- Bracket between a cart's base plate and the strip of its front bumper. Four per cart, 800 a year.
- Datum: y = 0 is the outside of the cover, y inward; z = 0 is the underside of the base plate.
- Base plate: 6 mm thick, its edge at y = 3, with M5 threads at y = 16 and y = 32; at the two brackets on the bumper's curve they are at y = 16.7 and y = 32.7.
- The cover's lower edge is at z = 0 and must come off without touching the bumper.
- Bumper strip: stainless steel, 4 mm thick, inner face at y = −13, from z = 0 to 32. It is straight at two brackets and curved to a radius of 453 at the others.
- A foot may rest on the bumper: 250 N down at y = −27.
- Floor dust and scrapes; 40 mm of height to the floor.

To leave the cover free, the bracket has to pass underneath it. That makes it an angle: a flat leg against the plate's underside and an upright leg behind the strip. The flat leg's top and the cover's lower edge both lie at z = 0, so a plain edge would stand on the bracket with no gap. I therefore ask the cover's designer for a notch in that edge, 1 mm high and 60 mm wide, over each bracket. It leaves 1 mm free above the leg and 5 mm at either side.

I cut it from 4 mm stainless 304, which welds directly to the strip, and bend it once with an inside radius of 5. It is 50 mm wide. The upright stops at z = 28, 4 mm below the strip's top, which leaves a ledge for the weld. Against the curved strip a flat 50 mm leg stands off only 0.7 mm in the middle, so one shape serves all four places; on the curve it sits 0.7 mm farther in, and so do its threads.

The foot's 250 N acts up to 43.7 mm outside the first screw, giving 10.9 Nm. Through the 5.5 mm hole the leg has 119 mm³, so the stress is 92 MPa. The flat leg takes only 4 mm of the ground clearance, and the button heads of its screws another 2.75 mm, which leaves 33 mm.

The part in CadQuery (millimetres):

```python
"""Bumper arm. Passes under the cover; y = 0 is the cover's outside (0.7 mm inside it on the bumper's curve) and z = 0 the base plate's underside."""

import cadquery as cq

BUMPER_GAP = 13
BUMPER_T = 4
BUMPER_H = 32
ARM_W, ARM_REACH, ARM_HOLES = 50, 42, (16, 32)
CLEAR = {3: 3.4, 4: 4.5, 5: 5.5, 6: 6.6, 8: 9}  # clearance holes, ISO 273

bend_r = 1.25 * BUMPER_T  # inside of the bend
inner_y = -BUMPER_GAP + BUMPER_T

arm = (
    cq.Workplane("YZ")
    .moveTo(-BUMPER_GAP, BUMPER_H - 4)
    .lineTo(-BUMPER_GAP, bend_r)
    .tangentArcPoint((inner_y + bend_r, -BUMPER_T), relative=False)
    .lineTo(ARM_REACH, -BUMPER_T)
    .lineTo(ARM_REACH, 0)
    .lineTo(inner_y + bend_r, 0)
    .tangentArcPoint((inner_y, bend_r), relative=False)
    .lineTo(inner_y, BUMPER_H - 4)
    .close()
    .extrude(ARM_W / 2, both=True)
    .copyWorkplane(cq.Workplane("XY"))
    .pushPoints([(0, y) for y in ARM_HOLES])
    .hole(CLEAR[5])
)

result = arm
```
